Water running down the front of an outdoor cabinet must be led round a screwed access cover, 639 × 235 mm, whose face stands 4.5 mm off the wall and its screw heads 10.1 mm. Design the horizontal strip of the surrounding frame, used above the cover and, turned half round, below it: 600 a year. From the cover's centre, the wall offers 6.6 mm holes at 0 and ±250 mm along and 132 mm up; the frame's outer corners lie at ±343 and 141 mm, where the strip meets upright strips at 45°, whose own raised edges stand at 322 to 324 mm and end 119.7 mm up.

A raised edge between the wet wall and the cover turns the water aside. The strip is an angle of 2 mm DC01, laser cut with its mitres, folded once and powder coated.

The upstand is 16 mm high, 11.5 mm above the cover's face and about 6 mm above the screw heads. It stands 2.5 mm from the cover's edge, so the cover still comes straight off.

The wall flange has three 6 mm holes for flush clinched studs, 9 mm from its outer edge. Their nuts go on inside the cabinet, and a bed of sealant closes the joint to the wall. The hole pattern is symmetrical, so the same piece fits above and below.

Each end stops 0.3 mm short of the frame's corner. The mitre ends in a relief 1 mm before the bend, which keeps the fold from tearing the corner. The upstand runs on to 323.7 mm and covers the end of the upright strip's raised edge, where water would otherwise slip through.

CAD program (OpenSCAD, mm):

```openscad
// Long gutter, as it lies above the cover. The origin is the middle of the flange's outer edge, on the wall and 141 mm above the cover's centre; y is up and z points out of the wall.

$fn = 96;

SHEET = 2;
GUTTER_L = 686;
GUTTER_T = SHEET;
FLANGE = 19;
UPSTAND = 16;
LONG_STUDS = [-250, 0, 250];
STUD_EDGE = 9;
length = GUTTER_L;
studs = LONG_STUDS;
lap = GUTTER_T;

t = GUTTER_T;
tip = length / 2 - 0.3;
mitre = FLANGE - 1.5 * GUTTER_T;
end = tip - FLANGE - t + lap;
eps = 0.1;

function arc(c, r, from, to, n = $fn / 4) =
    [for (i = [0:n]) let (a = from + (to - from) * i / n) c + r * [cos(a), sin(a)]];

module profile() {
    bend = [-FLANGE + t, 2 * t];
    polygon(concat(
        [[0, 0]],
        arc(bend, 2 * t, 270, 180),
        [[-FLANGE - t, UPSTAND], [-FLANGE, UPSTAND]],
        arc(bend, t, 180, 270),
        [[0, t]]
    ));
}

module outline() {
    half = [[end, -2 * FLANGE], [end, -mitre], [tip - mitre, -mitre], [tip + eps, eps]];  // a relief ends each mitre
    polygon(concat(half, [for (i = [len(half) - 1:-1:0]) [-half[i].x, half[i].y]]));
}

difference() {
    intersection() {
        rotate([90, 0, 90])
            linear_extrude(2 * (tip + 1), center = true)
                profile();
        translate([0, 0, -eps])
            linear_extrude(UPSTAND + 2 * eps)
                outline();
    }
    for (x = studs)
        translate([x, -STUD_EDGE, -eps])
            cylinder(r = 3, h = t + 2 * eps);
}
```
